We need the front skin of a small tracked robot's sealed hull, ten a year. It closes the gap between two side walls whose inner faces are 148 mm apart; their front edges will be cut to suit your profile.

Positions are (y,z) in mm, front toward -y. At the top the skin meets the front edge of a 6 mm deck frame, at y -305 with its upper face at z 243. Below, it meets the belly sheet at (-319,126), where that sheet's 3 mm thickness rises forward at 52.5°. All joints are welded watertight.

Inside, close to both walls, a chain runs round a shaft at (-324,200) and sweeps a radius of 31.6. Outside, the tracks reach y -387 and must touch a wall before the skin does. Expect water, grit and the odd thrown stone.

Two bends in one sheet close the whole front, so the only seams are those at its edges. I use 3 mm 5052-H32, laser-cut and bent to an inside radius of 3 mm. It matches the belly's thickness at the seam and welds well.

The chain sets the profile. It reaches y -355.6, so the upright panel's outer face stands at y -362, which leaves 3.4 mm inside and keeps the skin 25 mm behind the tracks' front. From there the top slopes up at 12° to the deck, and the foot runs back in line with the belly. The bends are 78° and 37.5°.

The top end is cut square to its slope. Its lower corner touches the deck frame and its upper corner stands 0.6 mm off, which leaves a small open groove for the weld. The sheet is 148 mm wide, to fit between the walls.

CAD program (FreeCAD, mm):

```python
"""Nose."""

import math

import FreeCAD as App
import Part
from FreeCAD import Vector

HULL_X = 80
WALL_T = 6
SKIN_T = 3
INSIDE_X = HULL_X - WALL_T
DECK_Y, DECK_Z = 305, 243
NOSE_Y, NOSE_TOP, NOSE_FOOT = 362, 231, 182
FLOOR_Y, FLOOR_Z = 276, 70
SKIN_SEAM = ((NOSE_Y + FLOOR_Y) / 2, (NOSE_FOOT + FLOOR_Z) / 2)
NOSE_LINE = [(-DECK_Y - 0.6, DECK_Z), (-NOSE_Y, NOSE_TOP), (-NOSE_Y, NOSE_FOOT), (-SKIN_SEAM[0], SKIN_SEAM[1])]


def fillet_polyline(points, radius):
    """Edges of an open polyline with its corners rounded."""
    edges = []
    start = points[0]
    for a, p, b in zip(points, points[1:], points[2:]):
        u = (a - p).normalize()
        v = (b - p).normalize()
        half = u.getAngle(v) / 2
        reach = radius / math.tan(half)
        middle = p + (u + v).normalize() * (radius / math.sin(half) - radius)
        edges.append(Part.LineSegment(start, p + u * reach).toShape())
        edges.append(Part.Arc(p + u * reach, middle, p + v * reach).toShape())
        start = p + v * reach
    edges.append(Part.LineSegment(start, points[-1]).toShape())
    return edges


def bent_section(x, line, thick):
    """Sheet that lies to the left of its outer face, bent at a radius of one thickness."""
    outer = [Vector(x, y, z) for y, z in line]
    normals = [Vector(1, 0, 0).cross((b - a).normalize()) for a, b in zip(outer, outer[1:])]
    inner = [p + (m + n) * (thick / (1 + m.dot(n))) for p, m, n in zip(outer, normals[:1] + normals, normals + normals[-1:])]
    edges = fillet_polyline(outer, 2 * thick)
    edges.append(Part.LineSegment(outer[-1], inner[-1]).toShape())
    edges += fillet_polyline(inner[::-1], thick)
    edges.append(Part.LineSegment(inner[0], outer[0]).toShape())
    return Part.Face(Part.Wire(edges))


nose = bent_section(-INSIDE_X, NOSE_LINE, SKIN_T).extrude(Vector(2 * INSIDE_X, 0, 0))

result = nose
Part.show(result)
```
